Housing of a carboy's tap: liquid enters from the side and leaves downwards. Datum: the crossing of the two axes.

- Inlet: a 28.6 mm male thread, 12 an inch, on a stub whose shoulder is at 53.5 mm and whose 25.8 mm nose ends at 31.5 mm. A rubber ring, 26.5 × 20 × 3 mm, seals on the nose at 20 % squeeze. The stub is welded to the tank while screwed home in a master socket, so that the outlet points down at the stop.
- Top: a bonnet with a 20.6 mm thread, 16 an inch, from +13 mm to its flange at +18 mm. It also turns the lever, which must face the tank once the flange is down. Its land at +9.6 mm clamps a rubber cup's rim, 18.8 mm across and 2 mm thick, by 20 %.
- The cup is 15.9 mm wide; its 45° plug closes an 8.4 mm hole at −12 mm with 20 N.
- Outlet: hoses of 15.9 and 19.1 mm bore, or a tip with an M12 × 1 thread and a 9° cone.
- 2 N·m to fit; sample contact; 121 °C steam; 20,000 a year.

One PP moulding holds all four interfaces in line. The socket's thread comes off an unscrewing core; slides form the chamber and the outlet, and their threads are tapped afterwards. Hard stops set where the outlet and the lever point, so the socket's thread must start as in the master socket, and the bonnet's at one angle in every piece: the core returns to a fixed angle for each shot, and the bonnet's tap is driven in at its pitch from a fixed angle and height.

The pocket's floor is at 29.1 mm, 2.4 mm from the stub's nose, so the 3 mm ring is squeezed 20 %. The socket's mouth, at 53.5 mm, meets the shoulder as a hard stop. A hexagon, 27 mm across flats, takes a spanner.

The shelf for the cup's rim is at +8 mm, which leaves 1.6 mm under the bonnet's land. The chamber is 16.4 mm wide, and one slide forms it together with the 45° seat, so no parting line crosses the sealing face. The bonnet's thread is tapped 1.5 pitches deeper than the bonnet goes, so the flange lands first.

Barb crests of 21 and 17.5 mm stretch the hoses by 10 %, with the smaller barb at the end so that the larger hose passes over it.

The model, in CadQuery:

```python
"""Spigot body."""

import math
import cadquery as cq

BOSS_D = 28.6
BOSS_THREAD = 10.5
BOSS_L = 22
BOSS_BORE = 19
SEAL_T = 3
SEAL_SQUEEZE = 0.6
POCKET_D = 26.2
SOCKET_D, SOCKET_X, SOCKET_END, STEP_D, STEP_X = 34.5, 33, 53.5, 33, 25
HEX_AF, HEX_X, HEX_CORNER, INLET_D = 27, 16.5, 5, 20
BARREL_R, TAPER_FROM, TAPER_TO, TAPER_R = 12, 6, -13, 9.2
BONNET_TOP = 21
BONNET_T = 3
BARBS, BARB_H, BARB_L = [(21, -16), (17.5, -22)], 1.1, 3  # crest and its place: 1.1 x the bore of 3/4 in and of 5/8 in hose
TIP_D, TIP_PITCH, TIP_TOP, TIP_THREAD, MOUTH_ANGLE = 12, 1, -17.5, 4, 9  # M12 x 1 draws the tip into a cone, which seals it
BONNET_D, BONNET_PITCH, BONNET_FOOT = 20.6, 25.4 / 16, 13  # 13/16 in x 16, started so that the lever ends facing the tank
PORT_D, CHAMBER_R, SHELF_Z, SHELF_R, SEAT_Z, SEAT_R, SEAT_L, SEAT_ANGLE = 12, 8.2, 8, 9.5, -12, 4.2, 3.3, 45
FLOOR_X = SOCKET_END - BOSS_L - SEAL_T + SEAL_SQUEEZE
THREAD_X = SOCKET_END - BOSS_L + BOSS_THREAD
OUTLET_Z = BARBS[-1][1] - BARB_L
MOUTH_Z = TIP_TOP - TIP_THREAD
THROAT_Z = SEAT_Z - 1
BARREL_TAP, OUTLET_TAP = BONNET_FOOT - 1.5 * BONNET_PITCH, TIP_TOP + 1.5 * TIP_PITCH  # where the tapped threads end
BARREL_TOP = BONNET_TOP - BONNET_T
X_AXIS = (0, 0, 0), (1, 0, 0)  # in the XZ workplane
Z_AXIS = (0, 0, 0), (0, 1, 0)


def tan(angle):
    return math.tan(math.radians(angle))


def outline(*corners):
    """A polygon on the XZ plane; a third number rounds that corner."""
    points = [corner[:2] for corner in corners]
    shape = cq.Sketch().polygon(points + points[:1])
    for x, y, radius in (corner for corner in corners if any(corner[2:])):
        shape = shape.reset().vertices(cq.selectors.NearestToPointSelector((x, y, 0))).fillet(radius)
    return cq.Workplane("XZ").placeSketch(shape.reset())


def chamber():
    """The bonnet's thread, the shelf for the cup's rim, the valve chamber and its conical seat"""
    return outline(
        (0, BARREL_TOP), (BONNET_D / 2, BARREL_TOP), (BONNET_D / 2, BARREL_TAP), (SHELF_R, BARREL_TAP), (SHELF_R, SHELF_Z),
        (CHAMBER_R, SHELF_Z), (CHAMBER_R - 0.1, 0), (SEAT_R + SEAT_L * tan(SEAT_ANGLE), SEAT_Z + SEAT_L, 1.5), (SEAT_R, SEAT_Z, 1),
        (SEAT_R, THROAT_Z), (0, THROAT_Z),
    ).revolve(360, *Z_AXIS)


def inlet():
    """The passage to the chamber, the pocket for the seal, the thread and its plain lead"""
    thread_r, bore_r = BOSS_D / 2, BOSS_BORE / 2
    return outline(
        (SEAT_R, 0), (SEAT_R, PORT_D / 2), (HEX_X + 3, PORT_D / 2 + 1), (HEX_X + 3.5, bore_r - 0.2), (FLOOR_X, bore_r),
        (FLOOR_X, POCKET_D / 2), (FLOOR_X + SEAL_T, POCKET_D / 2), (FLOOR_X + SEAL_T, thread_r), (THREAD_X, thread_r),
        (THREAD_X + 0.3, thread_r + 0.3), (SOCKET_END, thread_r + 0.5), (SOCKET_END, 0),
    ).revolve(360, *X_AXIS)


def mouth(z):
    """The point at z of the cone in which the luer tip seals."""
    return TIP_D / 2 + (MOUTH_Z - z) * tan(MOUTH_ANGLE), z


def outlet():
    """The open bore under the seat, with the thread and the cone for the luer tip"""
    core = (TIP_D - TIP_PITCH) / 2
    return outline(
        (0, THROAT_Z), (SEAT_R, THROAT_Z), (core, THROAT_Z - 1), (core, OUTLET_TAP), (TIP_D / 2, OUTLET_TAP),
        mouth(MOUTH_Z), mouth(OUTLET_Z), (0, OUTLET_Z),
    ).revolve(360, *Z_AXIS)


upper, lower = ([(d / 2 - BARB_H, z + 0.2), (d / 2, z), (d / 2, z - 0.3), (d / 2 - BARB_H, z - BARB_L)] for d, z in BARBS)

# Hexagon
flat, half_side = HEX_AF / 2, HEX_AF / 2 * tan(30)
hexagon = (
    cq.Workplane("YZ", origin=(HEX_X, 0, 0))
    .polyline([
        (flat, -half_side), (flat, half_side), (0, 2 * half_side),
        (-flat, half_side), (-flat, -half_side), (0, -2 * half_side),
    ])
    .close()
    .extrude(STEP_X - HEX_X + 1)
    .edges("|X")
    .fillet(HEX_CORNER)
)
hexagon = hexagon.intersect(
    outline(
        (HEX_X + 0.3, 0), (HEX_X + 0.6, HEX_AF / 2 - 0.5), (HEX_X + 3, STEP_D / 2), (SOCKET_X, STEP_D / 2), (SOCKET_X, 0),
    ).revolve(360, *X_AXIS)
)

# Inlet and socket
socket = outline(
    (0, 0), (0, INLET_D / 2 - 1), (HEX_X, INLET_D / 2), (STEP_X, INLET_D / 2), (STEP_X + 0.2, STEP_D / 2, 1.5),
    (SOCKET_X, STEP_D / 2),
    (SOCKET_X + 0.2, SOCKET_D / 2, 0.6), (SOCKET_END, SOCKET_D / 2 - 0.2, 0.4), (SOCKET_END, 0),
).revolve(360, *X_AXIS)

# Barrel and barbs
barrel = outline(
    (0, BARREL_TOP), (BARREL_R, BARREL_TOP), (BARREL_R, TAPER_FROM, 30), (TAPER_R, TAPER_TO),
    *upper, (lower[0][0], upper[-1][1] - 0.2, 0.5), *lower, (0, OUTLET_Z),
).revolve(360, *Z_AXIS)

spigot = hexagon.union(socket).union(barrel).cut(chamber()).cut(inlet()).cut(outlet())

result = spigot
```
